One of two jaws that grip a lamp's moving arm.

- Datum: the plane through the arm's axis where the jaws face each other, and the M6 stud square to it.
- The arm is a 13 mm brass tube, 11 mm in front of the stud.
- The facing jaw is 34 mm long, has a vee groove for the tube, and offers a flat land in the datum plane, 16 to 20 mm behind the stud.
- A hand key presses on this jaw through a 12 mm washer with up to 1,670 N. The stud ends 23 mm above the datum, and key and washer need 13 mm of that.
- The tube must not roll under 0.5 N m when tight, and must slide and roll when slack.
- Visible brass, dry rooms, 600 a year.

The jaw works as a lever. Its heel, 4 mm wide, bears on the facing jaw's land 18 mm behind the stud, and its groove bears on the tube 11 mm in front. The tube gets 18/29 of the force, about 1,030 N. Elsewhere the underside stays 3.5 mm off the datum plane, so the jaws can't meet before they grip.

The groove's flanks stand at 82 degrees to each other and touch the tube on two lines. Its flat bottom clears the tube by 0.2 mm. With both jaws, roll holds about 2 x 0.15 x 1,030 N / sin 41° x 6.5 mm = 3.1 N m, six times the need.

The top is 10 mm above the datum, which leaves 13 mm of stud for washer and key. The stud passes through a 6.6 mm hole, so the jaw can rock.

It is lost-wax cast in CC754S. Groove and heel are milled in one set-up, because their relative height sets the grip.

The model, in CadQuery:

```python
"""Outer jaw."""

from math import asin, cos, pi, radians, sin, sqrt, tan
import cadquery as cq

M6_CLEAR = 6.6
TUBE_D = 13
ARM_OFFSET = 11
CAST_R = 1
JAW_L, JAW_R, JAW_GAP = 34, 10, 3.5
JAW_BACK, JAW_CORNER, HEEL_W = 20, 4, 4
VEE_ANGLE, VEE_DEPTH = 82, 6.7  # flat-bottomed groove, from the arm's axis


def vee():
    """The groove of a jaw, whose flanks wedge the arm."""
    mouth = TUBE_D / cos(radians(VEE_ANGLE / 2)) / 2
    floor = mouth - VEE_DEPTH * tan(radians(VEE_ANGLE / 2))
    return (
        cq.Workplane("YZ", origin=(0, -ARM_OFFSET, 0))
        .polyline([(-mouth, 0), (mouth, 0), (floor, VEE_DEPTH), (-floor, VEE_DEPTH)])
        .close()
        .extrude(2 * JAW_L, both=True)
    )


def jaw_casting():
    """The jaws rock on their heels, behind the stud, and stay open in front of it, where they squeeze the tube."""
    mid = (asin(JAW_GAP / JAW_R) + pi / 2) / 2
    heel = JAW_BACK - HEEL_W
    return (
        cq.Workplane("YZ")
        .moveTo(-ARM_OFFSET - sqrt(JAW_R**2 - JAW_GAP**2), JAW_GAP)
        .threePointArc(
            (-ARM_OFFSET - JAW_R * cos(mid), JAW_R * sin(mid)),
            (-ARM_OFFSET, JAW_R),
        )
        .lineTo(JAW_BACK - JAW_CORNER, JAW_R)
        .radiusArc((JAW_BACK, JAW_R - JAW_CORNER), JAW_CORNER)
        .lineTo(JAW_BACK, 0)
        .lineTo(heel, 0)
        .lineTo(heel, JAW_GAP - CAST_R)
        .tangentArcPoint((-CAST_R, CAST_R))
        .close()
        .extrude(JAW_L / 2, both=True)
        .cut(vee())
    )


stud_hole = cq.Workplane("XY").circle(M6_CLEAR / 2).extrude(JAW_R + 1)

result = jaw_casting().cut(stud_hole)
```
